Two arms carry the axle of a track's front idler and pass its thrust back to a tensioner. Design one arm that serves on either side. Datum: the axle's centre and the track's middle plane.

- Axle: 28.05 across, ends 65.5 from the plane, with an upright 5 mm cross hole at 60 for a pin.
- A collar on the axle, 78 across, has its outer face 54.5 from the plane.
- Rails above and below leave a slot 47 high, centred on the axle, between 57 and 67 from the plane; the wall behind is at 67.
- A cross plate bears on the arm 138 behind the axle. It has 11 mm holes 12 above and below axle height, 55.5 from the plane.
- Thrust: 31 kN an arm at stall. It slides up to 125 mm, in mud.
- 200 a year.

Bright S355 flat bar, 45 × 20, has edges good enough to slide in the rails as they come, with 1 mm of play above and below. Only the ends, bore and recess are milled.

The arm stands between 45.5 and 65.5 from the middle plane, which puts its centre on the plate's holes, but the collar is in the way. So the inner side is milled away from the front end to 44 mm behind the axle, 5 mm beyond the collar's edge. The 11 mm left bears the axle at 31 kN / (28 × 11) = 100 MPa, low for S355. The pin hole runs through the middle of those 11 mm.

The bore is 28.1, a slip fit on the axle. The nose reaches 28 mm ahead of it, with its corners rounded to 10. Two M10 threads, 24 deep, in the rear end take the cross plate's screws.

CAD program (CadQuery, mm):

```python
"""Yoke arm. Lies flat: x runs back from the axle's bore, and the idler is below. z = 0 is the middle of the bar's thickness, 55.5 from the track's middle plane."""

import math
import cadquery as cq

BEAM_W, BEAM_T, BEAM_R = 150, 8, 10  # the frame beam round both arms, whose wall is behind the rails: width, wall, inner bend radius
SEAT_D = 28
SHIM_T = 1.5
ARM_H, ARM_T, ARM_L, ARM_PLAY, ARM_SCREWS, ARM_THREAD = 45, 20, 138, 1.5, 24, 24
ARM_NOSE, ARM_NOSE_R, ARM_RELIEF, AXLE_PIN_D = 28, 10, 44, 5
INSIDE = BEAM_W / 2 - BEAM_T
BRACKET_Y = INSIDE - BEAM_R
CARRIER_HALF = BRACKET_Y - SHIM_T
COLLAR_FACE = CARRIER_HALF - 1
ARM_Y = INSIDE - ARM_PLAY - ARM_T / 2
COARSE = {4: 0.7, 6: 1, 8: 1.25, 10: 1.5, 12: 1.75, 20: 2.5}


def tapped(d, depth, pitch=None):
    """A blind tapped hole down from z = 0, drilled three pitches deeper."""
    pitch = pitch or COARSE[d]
    core, floor = round(d - pitch + 0.01, 1) / 2, -depth - 3 * pitch
    return (
        cq.Workplane("XZ")
        .polyline([(0, 0), (d / 2, 0), (d / 2, -depth), (core, -depth), (core, floor), (0, floor - core * math.tan(math.radians(20)))])
        .close()
        .revolve(360, (0, 0), (0, 1))
    )


AXLE_HALF = ARM_Y + ARM_T / 2
AXLE_PIN_Y = (COLLAR_FACE + AXLE_HALF) / 2
ARM_BORE = SEAT_D + 0.1

arm = (
    cq.Workplane("XY", origin=(-ARM_NOSE, 0, 0))
    .box(ARM_L + ARM_NOSE, ARM_H, ARM_T, centered=(False, True, True))
    .edges("|Z and <X")
    .fillet(ARM_NOSE_R)
)
bore = cq.Workplane("XY").circle(ARM_BORE / 2).extrude(ARM_T, both=True)
# room for the collar
relief = cq.Workplane("XY", origin=(0, 0, COLLAR_FACE - ARM_Y - ARM_T)).box(
    2 * ARM_RELIEF, ARM_H, ARM_T, centered=(True, True, False)
)
pin = (
    cq.Workplane("XZ", origin=(0, 0, AXLE_PIN_Y - ARM_Y))
    .circle(AXLE_PIN_D / 2)
    .extrude(ARM_H / 2, both=True)
)
screw = tapped(10, ARM_THREAD).val()
screws = (
    cq.Workplane("YZ", origin=(ARM_L, 0, 0))
    .rarray(ARM_SCREWS, 1, 2, 1)
    .eachpoint(lambda loc: screw.moved(loc), useLocalCoordinates=True)
)

result = arm.cut(bore).cut(relief).cut(pin).cut(screws)
```
